- Locks the braided sleeve of an air muscle to its metal end plug. Each muscle has two, so 16 a year.
- Datum: the plug's shoulder, with distances toward the muscle.
- Plug: a cone 17.0 mm across at 0.8 mm and 19.4 mm at 6.2 mm, then a collar of 19.4 mm.
- Braid: polyester, 0.8 mm thick. One ply runs under the ring; the end is then folded back over its outside.
- The ring goes on from the muscle's side, over the collar. The braid is then drawn through it.
- The finished cuff, outer ply included, may be 27 mm across at most.
- Pull: 2,175 N toward the muscle, at every step.

The ring has to pass a collar that it must never pass again, so it is turned with an open bore and swaged down once it is in place. The blank's bore is 21.5 mm, and collar plus braid measure 21.0. 6061 in the T4 state is soft enough to close without cracking.

Closed, the bore follows the cone one ply out, from 18.6 to 21.0 mm. The small end is narrower than the 19.4 mm collar. The harder the braid pulls, the tighter the ring wedges it.

The ring is 5.4 mm long and 24.4 mm outside, so the folded cuff comes to 26 mm. With friction of 0.2 the hoop force is 2,175 / (2π × tan 23.8°) = 785 N, or 64 MPa, against a yield of about 110. Without friction it would exceed yield, so every muscle is pull-tested. The edges are rounded by 0.5 mm to spare the braid.

The part in OpenSCAD (millimetres):

```openscad
// Crimp ring. As swaged onto the braid, to a bore that can't pass the plug's collar; the braid is folded back over it

$fn = 96;

BRAID_T = 0.8;
CUFF_R = 13;
CUFF_L = 7;
// inside each cuff the braid is wedged on a bare cone
NECK_OF_CONE = 8.5;
COLLAR_R = 9.7;
RING_L = CUFF_L - 2 * BRAID_T;
RING_R = CUFF_R - BRAID_T;
RING_EDGE = 0.5;

// The cone that widens toward the muscle, from the plug's shoulder: the harder the braid pulls, the tighter its ring wedges it.
function wedge_line(out = 0) = [
    [NECK_OF_CONE + out, BRAID_T],
    [COLLAR_R + out, BRAID_T + RING_L]
];

module ring_section() {
    wedge = wedge_line(BRAID_T);
    small = wedge[0];
    large = wedge[1];

    offset(r = RING_EDGE)
        offset(delta = -RING_EDGE)
            polygon([small, [RING_R, small[1]], [RING_R, large[1]], large]);
}

module ring() {
    rotate_extrude()
        ring_section();
}

ring();
```
